- The y-positive half of a small robot's gearbox, used on both sides of the robot. 100,000 a year.
- Datum: output axis on the parting plane; x forward, z up.
- Output shaft: 2 mm, 250 rpm, up to 39 N on this half's bearing in a knock. Gear or collar thrust at y 6.75. A hull saddle 4.45 wide carries the bearing at y 12.6.
- Pins 1.5 mm, reaching y 10.5: crown gear at (14.5, 10.7), middle gear at (5.9, 7.7).
- Gear diameters: crown 12.4, middle 15.2, output 16.2; to y 6.85. The crown's back, at y 4.1, is pushed toward +y at its front edge.
- Motor: axis along x at z 10.7, face at x 27.6; can 25 long, 20.1 high, 15.1 wide; bosses 6.1 and 10 mm.
- Other half: sockets 3.8 mm across, 1 deep, with 2.2 mm screws, at (23.4, 18.5), (-6, 10.2), (23.4, 2.2).
- Hull screw boss: (22, 3.7), y 11.6.
- Room to y 15.

The shell has to locate three axes and a motor at once, so everything is moulded in one piece of ABS with 1.1 mm walls. The wall follows the gears in round humps with 0.3 mm of room.

A knock of 39 N on the output bearing would dent a thin wall. I make the bearing a boss 6.7 mm long: 39 / (2 x 6.7) = 2.9 MPa on average, which ABS can take. Its outside, 4.2 mm at the end, lies in the hull's saddle.

The pins sit in blind sockets, with small raised collars where the gears run. The motor's pinion tries to tip the crown gear, so a 2.4 mm post stands 5 mm ahead of its pin and 0.05 mm behind its back.

The motor is held by its two end bosses, with 0.15 mm round the can. Three pegs enter the other half's sockets and line up the bearings; the screws cut into them. One ear takes the hull screw.

CAD program (FreeCAD, mm):

```python
"""Deep case shell. y = 0 is the parting plane; x and z are the robot's, so the brief's datum, the output axis, lies at x -66, z 29.3."""

import math
import FreeCAD as App
import Part
from FreeCAD import Vector

DRAFT = 1  # walls
RIB_DRAFT = 0.6  # ribs, posts and long bores
PILOT_D = 1.6
DRIVE_Z = 29.3
SPROCKET = (-66, DRIVE_Z)
MOTOR_D = 20.1
MOTOR_FLATS = 15.1
MOTOR_L = 25
MOTOR_BOSS_D = 6.1
END_BOSS_D, END_BOSS_H = 10, 2.3  # on the brush end
SHAFT_D = 2
MOTOR_X, MOTOR_Z = -38.4, 40
MODULE = 0.5
WHEEL_ADDENDUM = 0.6
CLOSER = 0.05  # off each centre distance, since the load parts the gears by the play on their pins
PINION_TEETH = 8
PINION_SHIFT = 0.4
MIDDLE_TEETH = 28
OUTPUT_TEETH = 30
CROWN_R = 6.2
CROWN_LEVELS = (1.7, 2.75, 4.1)
CROWN_PLAY, STEADY_D, STEADY_R = 0.05, 2.4, 5  # to its thrust collar, and to the steady behind the mesh that keeps it from tipping
GEAR_HUB_D = 3.8
OUTPUT_HUB_D = 3.6
PIN_D, PIN_L, PIN_PLAY = 1.5, 14, 0.15
CASE_WALL, CASE_DEEP, CASE_SHALLOW, GEAR_ROOM, MOTOR_ROOM = 1.1, 8.5, -4.4, 0.3, 0.15
PIN_BOSS_END, PIN_FLOOR, SEAT_PLAY = 11.8, 0.9, 0.1
THRUST_D, THRUST_H = 2.8, 0.5  # collars that keep the gears' gate marks off the wall
BEARING_D, BEARING_END, BEARING_FLARE = 4.2, 13.6, 1.3
CASE_LUGS = [(-42.6, 47.8), (-72, 39.5), (-42.6, 31.5)]
LUG_BOSS_D, LUG_BOSS_END, SPIGOT_D, SPIGOT_H = 4.2, 7.6, 3.6, 1
EAR, EAR_W, EAR_T, EAR_Z, EAR_HOLE_D = (-44, 11.6), 7, 2.2, 33, 2.6
CASE_ROUND, SHOULDER_ROUND, BELL_HOLE_D = 0.6, 3, 3
VALLEY_R = 1  # between the humps, at the parting plane
SLIT_W, CASE_EYE_D, CASE_EYE_X = 0.6, 4, -28
CROWN = (-51.5, MOTOR_Z)


def lean(height, draft=DRAFT):
    return abs(height) * math.tan(math.radians(draft))


def polar(centre, radius, angle):
    return centre[0] + radius * math.cos(math.radians(angle)), centre[1] + radius * math.sin(math.radians(angle))


def bearing(a, b):
    return math.degrees(math.atan2(b[1] - a[1], b[0] - a[0]))


def centre_distance(teeth):
    return MODULE * ((teeth + PINION_TEETH) / 2 + PINION_SHIFT) - CLOSER


def apex(p, a, q, b):
    """The point a from p and b from q, on the left of the line from p to q."""
    c = math.dist(p, q)
    return polar(p, a, bearing(p, q) + math.degrees(math.acos((a * a + c * c - b * b) / (2 * a * c))))


# The middle gear lies above the line from the output gear to the crown gear.
MIDDLE = apex(SPROCKET, centre_distance(OUTPUT_TEETH), CROWN, centre_distance(MIDDLE_TEETH))


def pegs(spots, d, root, end, draft):
    """Round posts or holes along y (spots in the side view): d across at the end, wider toward the root."""
    long, way = abs(end - root), Vector(0, math.copysign(1, end - root), 0)
    if draft:
        return [Part.makeCone(d / 2 + lean(long, draft), d / 2, long, Vector(x, root, z), way) for x, z in spots]
    return [Part.makeCylinder(d / 2, long, Vector(x, root, z), way) for x, z in spots]


CASE_INSIDE = CASE_DEEP - CASE_WALL
THRUST_FACE = CASE_INSIDE - THRUST_H


def tip_radius(teeth):
    return MODULE * teeth / 2 + WHEEL_ADDENDUM


SLEEVE_X = MOTOR_X - MOTOR_ROOM, MOTOR_X + MOTOR_L + MOTOR_ROOM
BELL_X = SLEEVE_X[1] + END_BOSS_H


def hump_outline(wall, y):
    """Outline of the gears' humps at height y, drawn in by the draft."""
    inset = lean(y)
    grow = GEAR_ROOM + wall - inset
    crown, middle, output = CROWN_R + grow, tip_radius(MIDDLE_TEETH) + grow, tip_radius(OUTPUT_TEETH) + grow
    belly = bearing(SPROCKET, CROWN) - math.degrees(math.acos((output - crown) / math.dist(SPROCKET, CROWN)))
    front = SLEEVE_X[0] - CASE_WALL + wall * 0.75 - inset
    r = VALLEY_R + inset
    top = apex(MIDDLE, middle + r, CROWN, crown + r)
    rear = apex(SPROCKET, output + r, MIDDLE, middle + r)
    under = polar(CROWN, (crown + r) / math.cos(math.radians((belly + 90) / 2)), (belly - 90) / 2)

    def point(spot):
        return Vector(spot[0], y, spot[1])

    def arc(centre, radius, start, end):
        return Part.Arc(*[point(polar(centre, radius, a)) for a in (start, (start + end) / 2, end)]).toShape()

    edges = [
        arc(CROWN, crown, 90, bearing(CROWN, top)),
        arc(top, r, bearing(top, CROWN), bearing(top, MIDDLE)),
        arc(MIDDLE, middle, bearing(MIDDLE, top), bearing(MIDDLE, rear)),
        arc(rear, r, bearing(rear, MIDDLE), bearing(rear, SPROCKET)),
        arc(SPROCKET, output, bearing(SPROCKET, rear), belly + 360),
        Part.makeLine(point(polar(SPROCKET, output, belly)), point(polar(under, r, belly + 180))),
        arc(under, r, belly + 180, 90),
    ]
    nose = [polar(under, r, 90), (front, CROWN[1] - crown), (front, CROWN[1] + crown), polar(CROWN, crown, 90)]
    edges += Part.makePolygon([point(spot) for spot in nose]).Edges
    return Part.Wire(edges)


def case_body(wall):
    """Half of the room for gears and motor, grown by wall: a round hump for each gear, a sleeve for the motor and a bell that seats its end boss."""
    depth = CASE_INSIDE + wall
    body = Part.makeLoft([hump_outline(wall, 0), hump_outline(wall, depth)], True, True)
    body = body.makeFillet(CASE_ROUND, [e for e in body.Edges if e.CenterOfMass.y > depth - 0.01])
    flat = MOTOR_FLATS / 2 + MOTOR_ROOM + wall
    for d, x0, x1 in (
        (MOTOR_D + 2 * MOTOR_ROOM, SLEEVE_X[0] - wall, SLEEVE_X[1] + wall),
        (END_BOSS_D + SEAT_PLAY, MOTOR_X + MOTOR_L / 2, BELL_X + wall),
    ):
        sleeve = Part.makeCylinder(d / 2 + wall, x1 - x0 + 1, Vector(x0 - 0.5, 0, MOTOR_Z), Vector(1, 0, 0))
        slope = lean(flat, RIB_DRAFT)
        plan = [(x0 - slope, 0), (x1 + slope, 0), (x1, flat), (x0, flat), (x0 - slope, 0)]
        plan = Part.Face(Part.makePolygon([Vector(x, y, MOTOR_Z - MOTOR_D) for x, y in plan]))
        sleeve = sleeve.common(plan.extrude(Vector(0, 0, 2 * MOTOR_D))).Solids[0]
        if wall == CASE_WALL:  # the shoulders are rounded outside
            shoulders = [e for e in sleeve.Edges if e.CenterOfMass.y > flat - 0.01 and abs(e.CenterOfMass.z - MOTOR_Z) > 0.01]
            if shoulders:
                sleeve = sleeve.makeFillet(SHOULDER_ROUND, shoulders)
        ends = [e for e in sleeve.Edges if e.CenterOfMass.x > x1 - 0.01 or (not wall and e.CenterOfMass.x < x0 + 0.01)]
        sleeve = sleeve.makeFillet(CASE_ROUND, [e for e in ends if e.CenterOfMass.y > 0.01])
        body = body.fuse(sleeve).removeSplitter()
    return body


def case_shell():
    ear_x, ear_y = EAR
    pins = [CROWN, MIDDLE]
    pin_floor = CASE_SHALLOW + PIN_FLOOR
    shell = case_body(CASE_WALL)
    shell = shell.fuse(pegs([polar(CASE_LUGS[1], 2.4, -30)], LUG_BOSS_D - 0.6, 0, CASE_DEEP - 1.2, DRAFT))  # ties the rear lug to the humps
    shell = shell.cut(case_body(0))

    posts = pegs([SPROCKET], BEARING_D, CASE_INSIDE, BEARING_END, DRAFT)
    posts += pegs([SPROCKET], BEARING_D, CASE_DEEP, CASE_DEEP + BEARING_FLARE, 50)
    posts += pegs([SPROCKET], OUTPUT_HUB_D, CASE_INSIDE, THRUST_FACE, DRAFT)  # takes the output gear's end thrust
    holes = pegs([SPROCKET], SHAFT_D + PIN_PLAY, THRUST_FACE, BEARING_END, RIB_DRAFT)
    holes += pegs([SPROCKET], SHAFT_D + PIN_PLAY, THRUST_FACE, THRUST_FACE + 0.3, 30)
    posts += pegs(pins, GEAR_HUB_D, CASE_INSIDE, PIN_BOSS_END, DRAFT)
    posts += pegs(pins, THRUST_D, CASE_INSIDE, THRUST_FACE, 5)
    holes += pegs(pins, PIN_D, THRUST_FACE, pin_floor + PIN_L + 0.3, 0)
    holes += pegs(pins, PIN_D, THRUST_FACE, THRUST_FACE + 0.3, 30)
    posts += pegs([polar(CROWN, STEADY_R, 0)], STEADY_D, CASE_INSIDE, CROWN_LEVELS[2] + CROWN_PLAY, DRAFT)
    for lug in pegs(CASE_LUGS, LUG_BOSS_D, 0, LUG_BOSS_END, DRAFT):
        posts.append(lug.makeFillet(CASE_ROUND, [e for e in lug.Edges if e.CenterOfMass.y > LUG_BOSS_END - 0.01]))
    posts += pegs(CASE_LUGS, SPIGOT_D, 0, 0.1 - SPIGOT_H, 3)
    holes += pegs(CASE_LUGS, PILOT_D, -SPIGOT_H, LUG_BOSS_END - 1.2, RIB_DRAFT)

    # Mounting ear
    root, end = CASE_DEEP - 0.8, ear_y + 2.8
    foot = EAR_W / 2 + lean(end - root)
    ear = [(-foot, root), (foot, root), (EAR_W / 2, end), (-EAR_W / 2, end), (-foot, root)]
    ear = Part.Face(Part.makePolygon([Vector(ear_x + x, y, EAR_Z) for x, y in ear]))
    posts.append(ear.extrude(Vector(0, 0, EAR_T)))
    holes.append(Part.makeCylinder(EAR_HOLE_D / 2, EAR_T, Vector(ear_x, ear_y, EAR_Z)))

    # Seat for the motor's front boss, a way for its shaft's tail, and the slit along the top that shows the can
    for d, x in ((MOTOR_BOSS_D + SEAT_PLAY, SLEEVE_X[0]), (BELL_HOLE_D, BELL_X)):
        holes.append(Part.makeCylinder(d / 2, 4 * CASE_WALL, Vector(x - 2 * CASE_WALL, 0, MOTOR_Z), Vector(1, 0, 0)))
    slit_x = SLEEVE_X[0] + 1
    holes.append(Part.makeBox(BELL_X + 2 - slit_x, SLIT_W, MOTOR_D, Vector(slit_x, -SLIT_W / 2, MOTOR_Z)))
    holes += pegs([(CASE_EYE_X, MOTOR_Z + 2)], CASE_EYE_D, MOTOR_FLATS, MOTOR_FLATS / 2 - 1, DRAFT)

    for post in posts:
        shell = shell.fuse(post)
    shell = shell.removeSplitter()
    for hole in holes:
        shell = shell.cut(hole)
    return shell.removeSplitter()


result = case_shell()
Part.show(result)
```
